This is the cross-member in the foot platform of a walking exoskeleton. It carries the ankle's roll bearing. From the roll axis, measured outboard, it meets an inner rail at −17 mm and an outer rib at +181 mm, and it rests on a sole plate 88.2 mm below the axis. Two bearing cheeks stand 50.8 mm apart, with M6 screws at −8 and +32 and a 6 mm dowel at +12, all 22 mm above the plate. Sole screws, M6, are at +22 and +152, 30 mm apart fore and aft. Rail (M8) and rib (M6) screws are 34 mm apart, 11.1 and 6 mm up. An arm on the bearing, whose lower corner is 171 mm out and 28 mm below the axis, tilts down by up to 16°. An actuator loads the platform at +152, and 126 mm ahead of the block's middle, with up to 1,800 N. Four are needed a year.

The tilting arm sets the height. At 16° its corner drops 171 × sin 16° + 28 × cos 16° = 74 mm below the axis, 14.2 mm above the sole plate. The outer part is therefore 12 mm thick and clears it by about 2 mm. Under the cheeks there is no such limit, so the block is 30 mm high there, for the side screws and dowels.

A slope with a 20 mm radius joins the two heights. Where the thin part starts, 1,800 N at 83 mm gives 149 N·m, and 50.8 × 12² / 6 = 1,219 mm³ makes that 123 MPa. The actuator stands ahead of the block, so it also twists it: 1,800 N at 126 mm gives 227 N·m, and 0.284 × 50.8 × 12² = 2,078 mm³ makes that 109 MPa of shear. Together that is √(123² + 3 × 109²) = 225 MPa if the sole plate takes no share, and 6061-T6 is sure to bear only 240 MPa. That is too little to spare. A longer thick part would help only further in: under the arm's corner there is no room for it, and the twist alone makes √3 × 109 = 189 MPa there. So the block is milled from 7075-T6, which bears over 400 MPa, almost 1.8 times that load.

The width equals the 50.8 mm between the cheeks, so they bolt straight onto its sides. It is milled from both faces, with the holes drilled and tapped in a jig, then anodised. Before that, the dowel holes are reamed to 5.99 mm with the cheeks screwed on, whose own holes are then opened to 6.03 mm; the block's are plugged in the bath, so that the dowels keep their press fit. Threads in both ends tie rail and rib into one frame.

The model, in build123d:

```python
"""Heel block, of aluminium 7075-T6. Carries the cheeks beside the rail, and reaches under the roll housing's arm to the rib; x runs outward from the robot's middle, with the roll axis at x = 62; y is the height over the sole plate, and z runs fore and aft from the block's middle."""

import math
from build123d import *

X, Y, Z = Vector(1, 0, 0), Vector(0, 1, 0), Vector(0, 0, 1)
CUT = Mode.SUBTRACT
ROLL_X = 62  # hip and ankle roll about lines through the child's own joints, one over the other, so that a sway leaves the child's leg its length
HEEL_Y = 64
GAP = 50.8
PRESS = 0.01
DOWEL_D = 6
DOWEL_HOLE = 11
DOWEL_TIGHT = DOWEL_D - PRESS
FRAME_THREAD = 13
FOOT_THREAD = 14
TIE_THREAD = 16
BALL_W = 18
ANKLE_ANCHOR = (-62, 338)
STRUT_SPACERS = (15, 8)
RUBBER_T = 2
SENSOR_H = 5
SOLE_T = 4.76
UNDER_Z = RUBBER_T + SENSOR_H
SOLE_Z = UNDER_Z + SOLE_T
RAIL_W = 15.875
RAIL_H = 22.225
TIE_PITCH = 34
RAIL_X = ROLL_X - BALL_W / 2 - STRUT_SPACERS[1] - RAIL_W / 2
POST_BALL = (214, ANKLE_ANCHOR[0], 92)
POST_T = 12
POST_X = POST_BALL[0] + BALL_W / 2 + STRUT_SPACERS[1] + POST_T / 2
HEEL_H, HEEL_T, HEEL_SCREWS, HEEL_SCREW_PITCH = 30, 12, (84, 214), 30
HEEL_FROM, HEEL_TO = RAIL_X + RAIL_W / 2, POST_X + POST_T / 2
CHEEK_X, CHEEK_Z, CHEEK_W, CHEEK_SCREWS = 74, 22, 56, 40
PITCH = {3: 0.5, 4: 0.7, 5: 0.8, 6: 1, 8: 1.25, 10: 1.5, 12: 1.5}  # M12 is a fine thread
CORE = {3: 2.5, 4: 3.3, 5: 4.2, 6: 5, 8: 6.8, 10: 8.5, 12: 10.5}


def grid(about, du, dv):
    """The corners of a rectangle du by dv; two points if one of them is 0."""
    return sorted({(about[0] + i * du / 2, about[1] + j * dv / 2) for i in (-1, 1) for j in (-1, 1)})


def outline(nodes):
    """A closed wire through corners (u, v), rounded corners (u, v, radius) and bosses."""
    nodes = [(Vector(n[0], n[1]), *(*n, 0, 0)[2:4]) for n in nodes]
    lines = []
    for (a, _, ra), (b, _, rb) in zip(nodes, nodes[1:] + nodes[:1]):
        out = (b - a).normalized().rotate(Axis.Z, -math.degrees(math.acos((ra - rb) / (b - a).length)))
        lines.append([a + out * ra, b + out * rb, out.cross(-Z)])
    arcs = []
    for k, (at, radius, wrap) in enumerate(nodes):
        before, after = lines[k - 1], lines[k]
        back = radius * math.tan(math.radians(before[2].get_angle(after[2])) / 2)
        if radius:
            before[1], after[0] = at - before[2] * back, at + after[2] * back
        arcs.append([Edge.make_tangent_arc(before[1], before[2], after[0])] if radius or wrap else [])
    return Wire([edge for arc, (a, b, _) in zip(arcs, lines) for edge in (*arc, Edge.make_line(a, b))])


def facing(plane, nodes, way):
    face = Face(plane * outline(nodes))
    return face if face.normal_at().dot(way) > 0 else -face


def plan(nodes, z=0):
    return facing(Plane.XY.offset(z), nodes, Z)


def front(nodes, y):
    return facing(Plane.XZ.offset(-y), nodes, Y)


def rod(at, way, d, length):
    return Solid.make_cylinder(d / 2, length, Plane(at, z_dir=way))


def turned(profile, at=(0, 0, 0), way=Z):
    """The solid that a profile of (radius, height) sweeps about an axis."""
    return Plane(at, z_dir=way) * Solid.revolve(front(profile, 0), 360, Axis.Z)


def drill(spots, way, d, depth):
    add([rod(at, way, d, depth) for at in spots], mode=CUT)


def tap(spots, way, size, depth):
    """Blind tapped holes, drilled three pitches deeper than the thread."""
    core, deep = CORE[size] / 2, depth + 3 * PITCH[size]
    add([turned([(0, 0), (size / 2, 0), (size / 2, depth), (core, depth), (core, deep), (0, deep + 0.6 * core)], at, way) for at in spots], mode=CUT)


def dowel_holes(spots, way, d):
    r, depth = d / 2, DOWEL_HOLE
    add([turned([(0, 0), (r, 0), (r, depth), (0, depth + 0.6 * r)], at, way) for at in spots], mode=CUT)


RAIL_TIES = grid((HEEL_Y, RAIL_H / 2), TIE_PITCH, 0)
RIB_TIES = grid((HEEL_Y, HEEL_T / 2), TIE_PITCH, 0)
CHEEK_DOWEL = (CHEEK_X, SOLE_Z + CHEEK_Z)
CHEEK_SPOTS = grid(CHEEK_DOWEL, CHEEK_SCREWS, 0)

shoulder = CHEEK_X + CHEEK_W / 2
thick, thin = ([(x, 0, w) for _, w in grid((0, 0), 0, HEEL_SCREW_PITCH)] for x in HEEL_SCREWS)
with BuildPart() as heel:
    extrude(plan([(HEEL_FROM, 0), (HEEL_TO, 0), (HEEL_TO, HEEL_T), (shoulder + 22, HEEL_T, 20), (shoulder, HEEL_H, 4), (HEEL_FROM, HEEL_H)], -GAP / 2), GAP)
    tap(thick, Y, 6, FOOT_THREAD)
    drill(thin, Y, 6, HEEL_T)
    tap([(HEEL_FROM, v, y - HEEL_Y) for y, v in RAIL_TIES], X, 8, TIE_THREAD)
    tap([(HEEL_TO, v, y - HEEL_Y) for y, v in RIB_TIES], -X, 6, FOOT_THREAD)
    for way in (Z, -Z):
        tap([Vector(x, CHEEK_Z) - way * GAP / 2 for x, _ in CHEEK_SPOTS], way, 6, FRAME_THREAD)
        dowel_holes([Vector(CHEEK_X, CHEEK_Z) - way * GAP / 2], way, DOWEL_TIGHT)

result = heel.part
```
